The shaft of a 200 W servo motor carries the rotor, the output load and the encoder. z runs backward from the mounting face.

- Output: 14 h6 over at least 20, ending at z = -27, for a 5 x 5 key with 16 of straight length, slid in from the end.
- Oil seal for a 15 h11 shaft, z = -2.8 to 1.2.
- Front bearing: bore 15, z = 3 to 14, k5 seat; it locates the shaft both ways.
- Two rotor cores: bore 16 H7, z = 20 to 37, pressed on, with a 1.5 ring at each end.
- Rear bearing: bore 12, z = 39 to 47, k5 seat.
- Encoder hub: 1:10 taper, 9 across at z = 47.5, drawn on by an M3 x 8 screw whose head seats at z = 55. The hub's inner floor lies at z = 53.5.
- Loads: 245 N radial at z = -22, 68 N thrust, 1.91 N m peak, up to 5,000 rpm.
- 20,000 a year.

Everything must slide on from one end or the other, so the diameters fall both ways from a 19 mm collar between z = 14 and 18.5. The collar stops the front bearing on one side and the rotor's first ring on the other.

C45 is turned from bar. Bending at the front seat is 245 × 30.5 / 331 = 23 MPa. Even if the circlip groove's notch triples that, plain carbon steel is enough. The seal's track is induction-hardened against the lip, and track, seats and taper are ground in one holding, between centres, so the encoder runs true to the bearings. The output end has a centre hole of its own. At the rear end a plain M3 hole would offer just its sharp edge, so that hole has a 60° countersink, 4.5 across and 1.3 deep, which still leaves the hub's screw 4.7 of thread.

- **Seal track:** 14.95, within 15 h11; the front bearing passes over it without scratching it.
- **Core seat:** 16.04, tight even in the widest H7 bore.
- **Circlip groove:** 14.3 across, ending at z = 3, against the bearing.
- **Keyway:** 3 deep and open at the end.
- **Taper:** it ends at z = 53, 0.5 short of the hub's floor, so the screw always pulls on the cone.
- **Relief grooves:** 0.25 deep at the shoulders, for the grinding wheel.

The part in build123d (millimetres):

```python
"""Shaft."""

import math
from build123d import *

LEAD = 0.3  # lead-in chamfer
CAST_R = 1
PITCH = {2: 0.4, 2.5: 0.45, 3: 0.5}
FRONT_BEARING = (15, 21.4, 35, 11)  # bore, inner ring, outside, width
REAR_BEARING = (12, 17.1, 28, 8)
FRONT_BEARING_Z = 3
FRONT_BEARING_END = FRONT_BEARING_Z + FRONT_BEARING[3]
REAR_BEARING_Z = 39
BEARING_TIGHT = 0.005
CLIP_GROOVE_D = 14.3
CLIP_GROOVE_W = 1.1
SHAFT_D = 14
SHAFT_OUT = 27
SHAFT_CHAMFER = 0.5
KEY_W, KEY_DEPTH, KEY_L = 5, 3, 16
CENTRE_D, CENTRE_SINK, CENTRE_DEPTH = 1.6, 3, 3.5  # centre hole, 60 degrees
SEAL_RAMP = (-4.8, -3.4)
SEAL_TRACK_D, SEAT_RAMP = 14.95, (0.5, 0.8)  # the seal's track lies within 15 h11, and the bearing passes over it without touching
COLLAR_D = 19
CORE_BORE = 16
CORE_TIGHT = 0.04  # ground h6 from this size, it is still tight in the widest H7 bore
STUB_D, STUB_START, SHAFT_END, STUB_TAPER = 9, 47.5, 53, 1 / 10  # the taper centres and squares the encoder's hub
STUB_HOLE_DEPTH, STUB_SINK = 8.5, 4.5  # the M3 hole's mouth, 60 degrees, is the rear centre
RELIEF_W, RELIEF_DEPTH = 1, 0.25
STACK_START = 20
BALANCE_T = 1.5
COLLAR_END = STACK_START - BALANCE_T
ON = (Align.CENTER, Align.CENTER, Align.MIN)


def lean(height, angle):
    return height * math.tan(math.radians(angle))


def section(points, rounded=(), radius=CAST_R):
    """A half section (radius, z) to revolve about Z, with the numbered corners rounded."""
    with BuildSketch(Plane.XZ) as half:
        Polygon(*points, align=None)
        if rounded:
            fillet([half.vertices().sort_by_distance((*points[k], 0))[0] for k in rounded], radius)
    return half.sketch


def drilled(d, depth, core=None):
    """The half section of a blind hole from z = 0 down, ending in the point of its drill."""
    core = core or d
    return section([(0, 0), (d / 2, 0), (d / 2, -depth), *([(core / 2, -depth)] if core < d else []), (0, -depth - lean(core / 2, 31))])


def blind_hole(d, depth, core=None):
    with BuildPart() as hole:
        revolve(drilled(d, depth, core), Axis.Z)
    return hole.part


def facing_front(x, y, z):
    return Location((x, y, z), (180, 0, 0))


def stub_r(z):
    return (STUB_D - STUB_TAPER * (z - STUB_START)) / 2


OUTPUT_R, SEAL_TRACK_R, CORE_SEAT_R = SHAFT_D / 2, SEAL_TRACK_D / 2, (CORE_BORE + CORE_TIGHT) / 2
FRONT_SEAT_R, REAR_SEAT_R, STUB_R = (FRONT_BEARING[0] + BEARING_TIGHT) / 2, (REAR_BEARING[0] + BEARING_TIGHT) / 2, STUB_D / 2
SHAFT_FRONT = [(OUTPUT_R - SHAFT_CHAMFER, -SHAFT_OUT), (OUTPUT_R, SHAFT_CHAMFER - SHAFT_OUT), (OUTPUT_R, SEAL_RAMP[0]), (SEAL_TRACK_R, SEAL_RAMP[1]), (SEAL_TRACK_R, SEAT_RAMP[0]), (FRONT_SEAT_R, SEAT_RAMP[1]),
               (FRONT_SEAT_R, FRONT_BEARING_END), (COLLAR_D / 2, FRONT_BEARING_END)]
SHAFT_BACK = [(stub_r(SHAFT_END) - LEAD, SHAFT_END), (stub_r(SHAFT_END - LEAD), SHAFT_END - LEAD), (STUB_R, STUB_START), (REAR_SEAT_R - LEAD, STUB_START), (REAR_SEAT_R, STUB_START - LEAD), (REAR_SEAT_R, REAR_BEARING_Z),
              (CORE_SEAT_R - LEAD, REAR_BEARING_Z), (CORE_SEAT_R, REAR_BEARING_Z - 0.5), (CORE_SEAT_R, COLLAR_END), (COLLAR_D / 2, COLLAR_END)]
FRONT_GROOVES = [(CLIP_GROOVE_D / 2, FRONT_BEARING_Z - CLIP_GROOVE_W, FRONT_BEARING_Z), (FRONT_SEAT_R - RELIEF_DEPTH, FRONT_BEARING_END - RELIEF_W, FRONT_BEARING_END)]  # floor radius, from, to
BACK_GROOVES = [(STUB_R - RELIEF_DEPTH, STUB_START, STUB_START + RELIEF_W), (REAR_SEAT_R - RELIEF_DEPTH, REAR_BEARING_Z, REAR_BEARING_Z + RELIEF_W), (CORE_SEAT_R - RELIEF_DEPTH, COLLAR_END, COLLAR_END + RELIEF_W)]

cone = (CENTRE_SINK - CENTRE_D) / 2 / math.tan(math.radians(30))
stub_cone = (STUB_SINK - 3) / 2 / math.tan(math.radians(30))
with BuildPart() as shaft:
    revolve(section([(0, -SHAFT_OUT), *SHAFT_FRONT, *SHAFT_BACK[::-1], (0, SHAFT_END)]), Axis.Z)
    for r, start, end in FRONT_GROOVES + BACK_GROOVES:
        revolve(section([(r, start), (r + 1, start), (r + 1, end), (r, end)]), Axis.Z, mode=Mode.SUBTRACT)
    with BuildSketch(Plane.YZ.offset(OUTPUT_R - KEY_DEPTH)):
        with Locations((0, -SHAFT_OUT)):
            SlotCenterToCenter(2 * KEY_L, KEY_W, rotation=90)
    extrude(amount=KEY_W, mode=Mode.SUBTRACT)
    with Locations(facing_front(0, 0, -SHAFT_OUT)):
        add(blind_hole(CENTRE_D, CENTRE_DEPTH), mode=Mode.SUBTRACT)
    with Locations((0, 0, -SHAFT_OUT)):
        Cone(CENTRE_SINK / 2, CENTRE_D / 2, cone, align=ON, mode=Mode.SUBTRACT)
    with Locations((0, 0, SHAFT_END)):
        add(blind_hole(3, STUB_HOLE_DEPTH, 3 - PITCH[3]), mode=Mode.SUBTRACT)
    with Locations(facing_front(0, 0, SHAFT_END)):
        Cone(STUB_SINK / 2, 3 / 2, stub_cone, align=ON, mode=Mode.SUBTRACT)

result = shaft.part
```
